- The lower rear of a round indoor robot needs a removable cover that leaves its charging contacts free.
- Datum: robot axis at floor level; x forward, z up.
- Joint with the front cover: the plane x = 0. The front cover will follow this one's profile.
- Cover above: rim radius 250.3 mm at z = 191.
- Chassis plate inside: radius 243 mm, z = 100 to 104.
- Two charging bars at the rear, 116 mm wide and 14 mm high, centred at z = 115 and 163. Their faces lie on a 250 mm radius.
- Infrared eye: 26 mm across, at z = 139, ending on the same radius.
- A steel tab on each side serves both covers: outer face at y = ±246.7, x = -12 to 12, z = 76 to 196. Its M3 threads are at x = ±6.5, z = 84 and 161.
- Hide the chassis down to z = 80 or lower, but stay 50 mm off the floor.
- Knocks from feet and daily wiping; 200 a year.

Bars and eye end on a 250 mm radius, so the skirt takes that radius and they lie flush. It is vacuum formed in ABS, to a wall of 3 mm. A half cylinder open to the front draws straight off its tool, and the sheet is formed longer than needed and trimmed. The sheet thins as it is drawn: clamped 100 mm clear of the tool all round, its 0.25 m² stretch to 0.50 m². So it starts 6 mm thick to average 3 mm; a 3 mm sheet would leave 1.5 mm. It is blown up before the tool rises, so that it thins more evenly.

Inside, the 247 mm radius leaves 4 mm to the chassis plate and a small gap over the tabs. The skirt runs from z = 68 to 190.5, half a millimetre under the upper cover. Its lowest 6 mm curve inward, to 45° at the edge.

Each bar has a window of 117.5 × 15 mm: 0.5 mm free above and below, 0.75 mm at the ends. The eye has a 27 mm hole. These openings are cut after forming, so they keep their place.

Two M3 screws a side, 6.5 mm behind the joint, hold the skirt on the shared tabs. It stops 0.1 mm short of the joint plane, so the two covers don't push each other apart.

CAD program (FreeCAD, mm):

```python
"""Rear skirt."""

import math
import FreeCAD as App
import Part
from FreeCAD import Vector

AFT = Vector(-1, 0, 0)
SIDES = (1, -1)  # left, right
CLEAR = {2.9: 3.2, 3: 3.4, 4: 4.5, 4.2: 4.5, 5: 5.5, 6: 6.6, 10: 10.5}
WALL = 3  # formed ABS covers
BASE_R, SKIRT_Z, SKIRT_TOP, SKIRT_EDGE = 250, 68, 190.5, 8
SEAM = 0.1  # each half stops this far short of the middle
RUN_ON = 20  # the skirt is formed this much longer at each end, and trimmed
SKIRT_SCREW_X, SKIRT_SCREW_Z = 6.5, (84, 161)
BAR_L, BAR_H, BAR_Z = 116, 14, (115, 163)
EYE_D = 26
EYE_Z = 139
WINDOW_GAP = 0.5


def drill(part, places, d, depth):
    return part.cut([Part.makeCylinder(d / 2, depth, point, -way) for point, way in places])


def skirt_body(wall=0):
    """The skirt as a solid, tucked in at 45 degrees below; with wall, the room inside it."""
    r, knee = BASE_R - wall, SKIRT_Z + 3 + wall * math.tan(math.radians(22.5))
    low, high = SKIRT_Z - RUN_ON, SKIRT_TOP + RUN_ON
    edge = SKIRT_EDGE - wall
    turn = math.radians(22.5)
    run = edge * math.tan(turn)
    start = Vector(r - run * math.sqrt(0.5), 0, knee - run * math.sqrt(0.5))
    middle = Vector(r - edge + edge * math.cos(turn), 0, knee + run - edge * math.sin(turn))
    end = Vector(r, 0, knee + run)
    section = Part.Wire([
        Part.makePolygon([end, Vector(r, 0, high), Vector(0, 0, high), Vector(0, 0, low),
                          Vector(r - knee + low, 0, low), start]).Edges[i]
        for i in range(5)
    ] + [Part.Arc(start, middle, end).toShape()])
    return Part.Face(section).revolve(Vector(0, 0, 0), Vector(0, 0, 1), 360)


def half(outer, inner, way, low, high):
    """The front (way = 1) or rear half of a hollow cover, from low to high."""
    corner = Vector(way * (SEAM + BASE_R) - BASE_R, -2 * BASE_R, low)
    return outer.cut(inner).common(Part.makeBox(2 * BASE_R, 4 * BASE_R, high - low, corner))


def skirt_screws(way):
    return [(Vector(way * SKIRT_SCREW_X, side * BASE_R, z), Vector(0, side, 0))
            for side in SIDES for z in SKIRT_SCREW_Z]


def dock_windows(corner=1.6):
    length, height = BAR_L + 3 * WINDOW_GAP, BAR_H + 2 * WINDOW_GAP
    windows = []
    for z in BAR_Z:
        box = Part.makeBox(2 * BASE_R, length, height, Vector(-2 * BASE_R, -length / 2, z - height / 2))
        windows.append(box.makeFillet(corner, [e for e in box.Edges if e.BoundBox.XLength > BASE_R]))
    return windows


skirt = half(skirt_body(), skirt_body(WALL), -1, SKIRT_Z, SKIRT_TOP)
skirt = drill(skirt, skirt_screws(-1), CLEAR[3], 2 * WALL)
skirt = skirt.cut(dock_windows())
skirt = drill(skirt, [(Vector(-BASE_R, 0, EYE_Z), AFT)], EYE_D + 2 * WINDOW_GAP, 2 * WALL)

result = skirt
Part.show(result)
```
